A robot's outer arm is an open cast tray, and this part must both stiffen it and carry the ball screw nut. From the shaft's axis, x away from the elbow, the tray's posts have M5 threads at (-36, ±51), (-90, ±56), (-138, ±59.5) and (-188, ±62.5), M4 at (34, ±33), and 4 mm dowels at (-21, ±51). Cover posts, 10 mm across, rise past it at (-59, ±57). The nut has a 56 mm body, a 74 mm flange and six M4 screws on a 64 mm circle from 30°; a second nut below already guides the shaft. A panel foot needs M4 threads at (-75.3, ±12), a circuit board M3 at (-109, ±41) and (-187, ±41). The arm's cover leaves a half-width of 73 mm at the rear and a 57 mm radius round the nose, centred 4 mm behind the shaft; a drive begins 200 mm behind the shaft. The nut brings 1.1 kN along the shaft and about 2 kN sideways. 1,200 a year.

An open tray twists easily; a plate screwed down along both sides and at the nose closes it to a box. It is milled from 6061-T6, 10 mm thick, and covers the tray from 198 mm behind the shaft to the nose, just inside the cover. Two notches, 14 mm wide, let the cover posts through.

The second nut already fixes the shaft's line, so a tight seat here would bend the shaft. The seat is therefore 56.5 mm for a 56 mm body. The shaft centres the nut, and the clamping of its six screws then holds it.

Ten millimetres gives the M4 threads full engagement and still leaves 4.5 mm under the M5 heads, which are sunk 5.5 mm so that they stay below the surface. One dowel has a round hole and the other a slot pointing at it, which places the plate without forcing it. The board and panel threads go right through.

CAD program (FreeCAD, mm):

```python
"""Nut plate. The lid of the frame, which carries the ball screw nut."""

import math
import FreeCAD as App
import Part
from FreeCAD import Vector

ARM2 = 450
CLEAR = {3: 3.4, 4: 4.5, 5: 5.5, 6: 6.6, 8: 9, 16: 17.5}
COUNTERBORE = {4: (8, 4.5), 5: (9.5, 5.5), 8: (15, 9)}
LEAD_IN = 0.5
DOWEL_SLIP = 0.02
DOWEL_FLOAT = 1  # the second of two dowels lies in a slot that is so much longer
SHEET = 2
PLAN_HALF, PLAN_STRAIGHT, NOSE_X, NOSE_R = 84, 100, 446, 64
COVER_WALL = 3
POD_X = 284.5
POD_Z = 217
POD_SLOPE = 11
COVER_SCREWS = [(x, s * y) for x, y in ((391, 57), (-37, 66.5)) for s in (1, -1)]
FRAME_H = 68
NUT_PLATE_T, NUT_PLATE_X, NUT_PLATE_INSET, NUT_PLATE_NOTCH = 10, 252, 8.5, 14  # it closes the tray to a box, from the J3 drive to the nose
NUT_PLATE_SCREWS = [(x, s * y) for x, y in ((414, 51), (360, 56), (312, 59.5), (262, 62.5)) for s in (1, -1)]
NOSE_SCREWS = [(484, 33), (484, -33)]
NUT_DOWEL = 4
NUT_DOWELS = [(429, 51), (429, -51)]
BOARD_X = 302
BOARD_HOLES = (78, 82)
NUT_BODY = 56
NUT_PCD = 64
NUT_FLOAT = 0.5  # the screw nut's seat is so much wider: the shaft centres that nut before its screws go in
PANEL_BEND = 70
PANEL_R = 2
PANEL_KNEE = 58
PANEL_FOOT = 20
PANEL_FOOT_PITCH = 24


def sin(a):
    return math.sin(math.radians(a))


def cos(a):
    return math.cos(math.radians(a))


def circle_of(pcd, count, start=0, x=0):
    """The places of a bolt circle."""
    return [(x + pcd / 2 * cos(start + 360 * k / count), pcd / 2 * sin(start + 360 * k / count)) for k in range(count)]


def corners(length, width, x=0):
    return [(x + s * length / 2, t * width / 2) for s in (1, -1) for t in (1, -1)]


def bore(places, d, depth):
    """Flat-bottomed holes, each down from the top of the plate."""
    return [Part.makeCylinder(d / 2, depth, Vector(x, y, NUT_PLATE_T - depth)) for x, y in places]


def slot(start, end, width):
    """A slot through the plate, between the centres of its round ends."""
    along = (end - start).normalize() * (width / 2)
    across = Vector(-along.y, along.x, 0)
    wire = Part.Wire([
        Part.LineSegment(start - across, end - across).toShape(),
        Part.Arc(end - across, end + along, end + across).toShape(),
        Part.LineSegment(end + across, start + across).toShape(),
        Part.Arc(start + across, start - along, start - across).toShape(),
    ])
    return Part.Face(wire).extrude(Vector(0, 0, NUT_PLATE_T))


def dowel_slot(pair, d):
    """The slot at the second of two dowels; it points to the first."""
    first, second = [Vector(x, y, 0) for x, y in pair]
    shift = (second - first).normalize() * (DOWEL_FLOAT / 2)
    return slot(second - shift, second + shift, d + DOWEL_SLIP)


def lead_in(place, d):
    """The chamfer at the mouth of a seat."""
    return Part.makeCone(d / 2 - LEAD_IN, d / 2 + LEAD_IN, 2 * LEAD_IN, place - Vector(0, 0, 2 * LEAD_IN))


NUT_HOLES = circle_of(NUT_PCD, 6, 30)
SIDE_R = NOSE_R + ((NOSE_X - PLAN_STRAIGHT) ** 2 + (PLAN_HALF - NOSE_R) ** 2) / (2 * (PLAN_HALF - NOSE_R))  # touches the straight and the nose
SIDE_ANGLE = math.degrees(math.asin((NOSE_X - PLAN_STRAIGHT) / (SIDE_R - NOSE_R)))


def side_point(angle, inset):
    return Vector(PLAN_STRAIGHT + (SIDE_R - inset) * sin(angle), PLAN_HALF - SIDE_R + (SIDE_R - inset) * cos(angle), 0)


POD_PLANE = App.Placement(Vector(POD_X, 0, POD_Z), App.Rotation(Vector(0, 1, 0), POD_SLOPE))
BOARD_POSTS = corners(*BOARD_HOLES, BOARD_X)
DECK = FRAME_H + NUT_PLATE_T
PANEL_PLANE = POD_PLANE * App.Placement(Vector(0, 0, -COVER_WALL - SHEET), App.Rotation())
PANEL_LEAN = POD_SLOPE + PANEL_BEND  # of the leg, below the level
PANEL_KNEE_PLANE = PANEL_PLANE * App.Placement(Vector(PANEL_KNEE, 0, -PANEL_R), App.Rotation(Vector(0, 1, 0), PANEL_BEND))
PANEL_LEG_TOP = PANEL_KNEE_PLANE.multVec(Vector(0, 0, PANEL_R))  # on the leg's rear face
PANEL_LEG = (PANEL_LEG_TOP.z - DECK - (PANEL_R + SHEET) * (1 - cos(PANEL_LEAN))) / sin(PANEL_LEAN)
PANEL_HEEL = PANEL_LEG_TOP.x + PANEL_LEG * cos(PANEL_LEAN) + (PANEL_R + SHEET) * sin(PANEL_LEAN)
PANEL_FOOT_SCREWS = [(PANEL_HEEL + PANEL_FOOT / 2, s * PANEL_FOOT_PITCH / 2) for s in (1, -1)]


def from_shaft(places):
    """Places of the second arm, measured from the shaft."""
    return [(x - ARM2, y) for x, y in places]


def nut_plate_outline():
    """The second arm's outline, drawn in by the inset, from the plate's rear edge to the nose."""
    rear = math.degrees(math.asin((NUT_PLATE_X - PLAN_STRAIGHT) / (SIDE_R - NUT_PLATE_INSET)))
    shaft = Vector(ARM2, 0, 0)
    left = [side_point(a, NUT_PLATE_INSET) - shaft for a in (SIDE_ANGLE, (SIDE_ANGLE + rear) / 2, rear)]
    right = [Vector(q.x, -q.y, 0) for q in reversed(left)]
    nose = Vector(NOSE_X + NOSE_R - NUT_PLATE_INSET - ARM2, 0, 0)
    return Part.Face(Part.Wire([
        Part.Arc(*left).toShape(),
        Part.LineSegment(left[2], right[0]).toShape(),
        Part.Arc(*right).toShape(),
        Part.Arc(right[2], nose, left[0]).toShape(),
    ]))


plate = nut_plate_outline().extrude(Vector(0, 0, NUT_PLATE_T))

# the cover's front posts pass it
cuts = [slot(Vector(x, y, 0), Vector(x, 1.4 * y, 0), NUT_PLATE_NOTCH) for x, y in from_shaft(COVER_SCREWS[:2])]
cuts += bore([(0, 0)], NUT_BODY + NUT_FLOAT, NUT_PLATE_T)
cuts.append(lead_in(Vector(0, 0, NUT_PLATE_T), NUT_BODY + NUT_FLOAT))
# threads at the major diameter
cuts += bore(NUT_HOLES + from_shaft(PANEL_FOOT_SCREWS), 4, NUT_PLATE_T)
cuts += bore(from_shaft(BOARD_POSTS), 3, NUT_PLATE_T)
for d, places in ((5, NUT_PLATE_SCREWS), (4, NOSE_SCREWS)):
    cuts += bore(from_shaft(places), CLEAR[d], NUT_PLATE_T)
    cuts += bore(from_shaft(places), *COUNTERBORE[d])
cuts += bore(from_shaft(NUT_DOWELS[:1]), NUT_DOWEL + DOWEL_SLIP, NUT_PLATE_T)
cuts.append(dowel_slot(from_shaft(NUT_DOWELS), NUT_DOWEL))

result = plate.cut(cuts).removeSplitter()
Part.show(result)
```
